- Lid over an access opening in the top of a rounded bow, above a frame and its cables. It also carries a flashing beacon.
- Stations run aft from the nose tip; angles are from the top line.
- Bow surface: section radius 395 mm at station 775 and 462 mm at 1,090, with a lengthwise curve of 3,150 mm radius.
- Opening seen from above: stations 772 to 1,093, half width 319 mm at the front and 372 mm at the back, corner radius 53 mm.
- Seats with M5 threads: on the frame at station 955.5, 25° to each side; on posts at 834 and 1,054, 40° to each side. They lie about 5 mm under the outer surface.
- Beacon: stem 47.9 mm across, flange 60 mm, on the top line at station 1,010.
- It must lift straight up. Flooded on both sides; sun and salt on deck.
- Yearly need: six.

The surface curves both ways, so rolled sheet cannot follow it. ABS sheet is thermoformed to the bow's shape and then trimmed. At six a year a simple form is enough. Bare ABS turns brittle in the sun, so the outside is painted. The wall is 4.76 mm, which fills the depth above the seats and keeps the outside flush. Water stands on both sides, so the hatch carries no depth pressure.

The outline is 6 mm shorter and narrower than the opening, which leaves a 3 mm seam all round. The sides reach 53° down from the top. They are trimmed vertically, so the hatch lifts straight out.

Six countersunk M5 screws hold it, two into the frame and four into the posts. The 48 mm hole on the top line locates the beacon's stem, and its flange covers the edge.

The model, in OpenSCAD:

```openscad
// Bow hatch. y runs aft from the nose tip, x to port and z up from the hull's axis; angles round the hull count from the keel, so the top line is at 180.

$fn = 96;
HULL_FN = 360;

HULL_R = 500;
SKIN = 4.76;
BOW = [1580, 3150];  // ogive: length and radius
OFFSETS = 26;  // stations in its table of offsets
COVER_SCREW = 155;
FOAM_SCREWS = [834, 1054];  // from the tip
FOAM_SCREW_ANGLE = 40;  // from the top
BOW_HATCH = [[775, 316], [1090, 369]];  // station and half width of its ends
CORNER_R = 50;
SOUNDER_D = 48;
BOW_BEACON = 1010;
PLATE = 19.05;
BOW_FRAME = 969;
SCREW = 5;
SCREW_CLEARANCE = 5.5;
SUNK_HEAD = 2.24;

BOW_RIB = BOW_FRAME - PLATE / 2;

// The radius of the ball that blunts the ogive, and the lean where the two meet.
function tip_radius(form) =
    let (length = form[0], radius = form[1])
    (pow(radius, 2) - pow(length, 2) - pow(radius - HULL_R, 2)) / (2 * (radius - length));

function tip_lean(form) =
    let (tip = tip_radius(form))
    asin((form[0] - tip) / (form[1] - tip));

// The table of offsets [radius, length] from the ball to the joint; straight between stations.
function meridian(form, inset = 0) =
    let (length = form[0], radius = form[1], lean = tip_lean(form))
    [for (k = [0 : OFFSETS])
        let (t = lean * (1 - k / OFFSETS))
        [HULL_R - radius + (radius - inset) * cos(t), length - (radius - inset) * sin(t)]];

// The radius there, and the lean of the surface.
function offset_at(form, y) =
    let (
        rows = meridian(form),
        k = [for (i = [0 : OFFSETS - 1]) if (y <= rows[i + 1][1]) i][0],
        step = rows[k + 1] - rows[k]
    )
    [rows[k][0] + step[0] * (y - rows[k][1]) / step[1], atan2(step[0], step[1])];

function reversed(list) = [for (i = [len(list) - 1 : -1 : 0]) list[i]];

// Puts z outward from the surface.
module on_ogive(form, y, angle) {
    place = offset_at(form, y);
    translate([0, y, 0])
        rotate([0, angle - 180, 0])
            translate([0, 0, place[0]])
                rotate([place[1], 0, 0])
                    children();
}

module drill(d, depth) {
    translate([0, 0, -depth - 1.5])
        cylinder(d = d, h = depth + 3);
}

// A screw's countersunk clearance hole.
module clear_sunk(size, d, depth) {
    head = SUNK_HEAD * size;
    rotate_extrude()
        polygon([
            [0, 1],
            [head / 2 + 1, 1],
            [d / 2, (d - head) / 2],
            [d / 2, -depth - 1],
            [0, -depth - 1]
        ]);
}

// The skin over the axis.
module half_shell(form) {
    rotate([-90, 0, 0])
        rotate(180)
            rotate_extrude(angle = 180, $fn = HULL_FN)
                polygon(concat(meridian(form), reversed(meridian(form, SKIN))));
}

module hatch_outline() {
    front = BOW_HATCH[0];
    back = BOW_HATCH[1];
    offset(r = CORNER_R)
        offset(delta = -CORNER_R)
            polygon([
                [front[1], front[0]],
                [back[1], back[0]],
                [-back[1], back[0]],
                [-front[1], front[0]]
            ]);
}

module screw_hole() {
    clear_sunk(SCREW, SCREW_CLEARANCE, SKIN);
}

difference() {
    intersection() {
        half_shell(BOW);
        linear_extrude(height = 600)
            hatch_outline();
    }

    for (side = [1, -1]) {
        // Into the tapered frame.
        on_ogive(BOW, BOW_RIB - 4, side * COVER_SCREW)
            screw_hole();

        // Into the foam's inserts.
        for (y = FOAM_SCREWS)
            on_ogive(BOW, y, side * (180 - FOAM_SCREW_ANGLE))
                screw_hole();
    }

    on_ogive(BOW, BOW_BEACON, 180)
        drill(SOUNDER_D, SKIN + 2);
}
```
